To spread a robot hand's fingers, a small gearmotor moves a brass slider along by 4.8 mm; this piece turns the motor's rotation into that stroke and must stay put when the power is off. The motor's shaft is 3 mm thick, has two flats 2 mm apart along its last 4.5 mm and stands 6.5 mm out of its face, with up to 76 N mm of torque. On that face a pilot stands 1 mm high, in a mount 4 mm thick with a 6 mm bore. From that face, a 4 × 9 × 4 mm ball bearing with an inner ring 5.6 mm across starts at 11 mm, is held by a nut 2.2 mm high and 7 mm across flats, and must take all thrust, up to 200 N; the slider's 9 mm long thread is centred between 22.1 and 26.9 mm. Two hundred are needed a year.

A standard M4 thread answers both demands. Its 0.7 mm lead gives the stroke in about seven turns, and its lead angle of 3.6° is far too flat for the slider to drive it back. Dies and nuts are standard as well. It is turned from 303 stainless, which cuts cleanly and runs well in brass.

The lower body is 5.5 mm across and ends in a shoulder at 11 mm. That shoulder is smaller than the bearing's inner ring, so it can't rub on the outer one. With the nut above, it clamps the ring and takes thrust both ways, so none reaches the motor. But the nut as bought is 1.4 mm wider than the inner ring and would rub on the outer one: before it goes on, its lower face must be turned down to 5.5 mm across, 0.3 mm deep. The nut is a piece of its own, so this is asked of its designer; the model has only the screw and still lacks this turned-down nut. The nut keeps its full height, and ends 0.4 mm below the slider's lowest place.

A reamed 3 mm socket, 5.8 mm deep, is bonded to the motor's shaft. Even if only the round parts of the shaft hold, the bond sees under 2 MPa. The thread ends at 31 mm. In the thread's core, 200 N gives about 26 MPa.

The model, in CadQuery:

```python
"""Lead screw. The motor's face lies at z = 100, and its shaft points up."""

import cadquery as cq

MOTOR_SHAFT_D = 3
SPREAD_MOTOR_Z = 100
THRUST_Z = 111  # the bearing's lower face; the nut above it isn't modelled here, and must be turned down to 5.5 mm where it meets the inner ring
SCREW_TOP = 131


def ream(d, depth):
    """What a blind reamed hole takes away, from the origin up along z."""
    r = d / 2
    core = r - 0.075
    points = [
        (0, 0),
        (r, 0),
        (r, depth),
        (core, depth),
        (core, depth + 0.6),
        (0, depth + 0.6 + core * 0.36),
    ]
    return cq.Workplane("XZ").polyline(points).close().revolve(360, (0, 0, 0), (0, 1, 0))


LEAD_SCREW = [(2.75, SPREAD_MOTOR_Z + 1.2), (2.75, THRUST_Z), (2, THRUST_Z), (2, SCREW_TOP - 0.5), (1.5, SCREW_TOP)]
SHAFT_SOCKET = 5.8
profile = LEAD_SCREW

piece = (
    cq.Workplane("XZ")
    .polyline([(0, profile[0][1]), *profile, (0, profile[-1][1])])
    .close()
    .revolve(360, (0, 0, 0), (0, 1, 0))
    .cut(ream(MOTOR_SHAFT_D, SHAFT_SOCKET).translate((0, 0, profile[0][1])))
)

result = piece
```
